Two rods keep a robot's gripper level, one along the upper arm and one along the forearm. At the elbow a link passes the pull from one to the other without turning itself.

Datum: elbow axis; x forward, z up, y across.
- Turns on a 4 mm brass tube at the elbow, in a slot from y = 9.8 to 16.
- Rear rod's pivot at x = −45, z = 0; upper rod's pivot at x = 0, z = 30.
- Both rods have their faces at y = 14.2. Their 4 mm tubes stand in to y = 11.5, and M3 countersunk screws enter from the −y side.
- The heads must not stand out beyond y = 9.8.
- Worst pulls: 85 N in the upper rod at 72° below level, 112 N in the rear rod.
- 20 a year, indoors.

Three pivots and forces in one plane call for a small truss: three bars, 5.6 mm wide and 4 mm thick, with 9.6 mm eyes at the corners. The most loaded bar, from elbow to upper pivot, takes about 100 N, or 100 / 22 = 4.5 MPa. A full plate isn't needed.

It is printed flat and solid in PLA, so that all three bars are loaded along the layers.

The plate lies from y = 10 to 14. That leaves 0.2 mm to the slot's wall on one side and to the rods on the other. At the elbow a hub carries on to y = 15.8. It fills the slot and makes the bearing 5.8 mm long, so the part tilts less on its tube.

All holes are reamed to 4.03 mm to run on the tubes. The two rod pivots are countersunk from −y, so the heads stand out by only 0.1 mm and pass the arm.

The model, in build123d:

```python
"""Triangle."""

import math
from build123d import *

EAR_L = 45
APEX_H = 30
HEAD_D = 5.6
HEAD_LAND = 0.35
SINK_R = HEAD_D / 2 + HEAD_LAND
PIVOT_HOLE = 4.03
MOUTH = 0.3  # lead-in of the pivot holes
GAP = 0.2  # between two links
LINK_T = 4
EYE_D = 9.6
EDGE = 0.6
LEAD_IN = 0.4
FAR_PRONG_BOSS = 16
TRIANGLE_Y, TRIANGLE_BAR = 10, 5.6
LOW = (Align.CENTER, Align.CENTER, Align.MIN)
HIGH = (Align.CENTER, Align.CENTER, Align.MAX)
OVER = Rot(180, 0, 0)


def near(y):
    """The side plane at y, seen from -y: its x and y are the piece's x and z."""
    return Plane((0, y, 0), x_dir=(1, 0, 0), z_dir=(0, -1, 0))


def facing(x, y, z, way):
    """A place whose z axis points along +y (way 1) or -y (way -1)."""
    return Plane((x, y, z), x_dir=(1, 0, 0), z_dir=(0, way, 0)).location


def bar(a, b, width):
    """A bar with round ends about a and b."""
    run = Vector(b) - Vector(a)
    with Locations(Vector(a) + run / 2):
        SlotCenterToCenter(run.length, width, rotation=math.degrees(math.atan2(run.Y, run.X)))


def rims(part, axis):
    """The outer edges of the two end faces along the axis."""
    faces = part.faces().filter_by(GeomType.PLANE).filter_by(axis).group_by(axis)
    return [edge for face in faces[0] + faces[-1] for edge in face.outer_wire().edges()]


def bore(place, d, depth, mouth=LEAD_IN):
    """A hole with a chamfered mouth."""
    with Locations(place):
        Cylinder(d / 2, depth, align=HIGH, mode=Mode.SUBTRACT)
        Cone(d / 2, d / 2 + mouth, mouth, align=HIGH, mode=Mode.SUBTRACT)


def running(place, depth, mouth=MOUTH):
    """A reamed hole through a link, with a lead-in at both ends."""
    bore(place, PIVOT_HOLE, depth, mouth)
    bore(place * Pos(0, 0, -depth) * OVER, PIVOT_HOLE, MOUTH, MOUTH)


def pivot(place, depth):
    """A hole that runs on a brass bush and takes the head of its screw."""
    running(place, depth, SINK_R - PIVOT_HOLE / 2)


def eye_boss(x, z, y0, y1):
    with Locations(facing(x, y0, z, 1)):
        Cylinder(EYE_D / 2 - EDGE, y1 - y0, align=LOW)


corners = [(0, 0), (-EAR_L, 0), (0, APEX_H)]
with BuildPart() as triangle:
    with BuildSketch(near(TRIANGLE_Y)):
        for a, b in zip(corners, corners[1:] + corners[:1]):
            bar(a, b, TRIANGLE_BAR)
        with Locations(*corners):
            Circle(EYE_D / 2)
    extrude(amount=-LINK_T)
    chamfer(rims(triangle, Axis.Y), LEAD_IN)
    eye_boss(0, 0, TRIANGLE_Y, FAR_PRONG_BOSS - GAP)
    running(facing(0, TRIANGLE_Y, 0, -1), FAR_PRONG_BOSS - GAP - TRIANGLE_Y)
    for x, z in corners[1:]:
        pivot(facing(x, TRIANGLE_Y, z, -1), LINK_T)

result = triangle.part
```
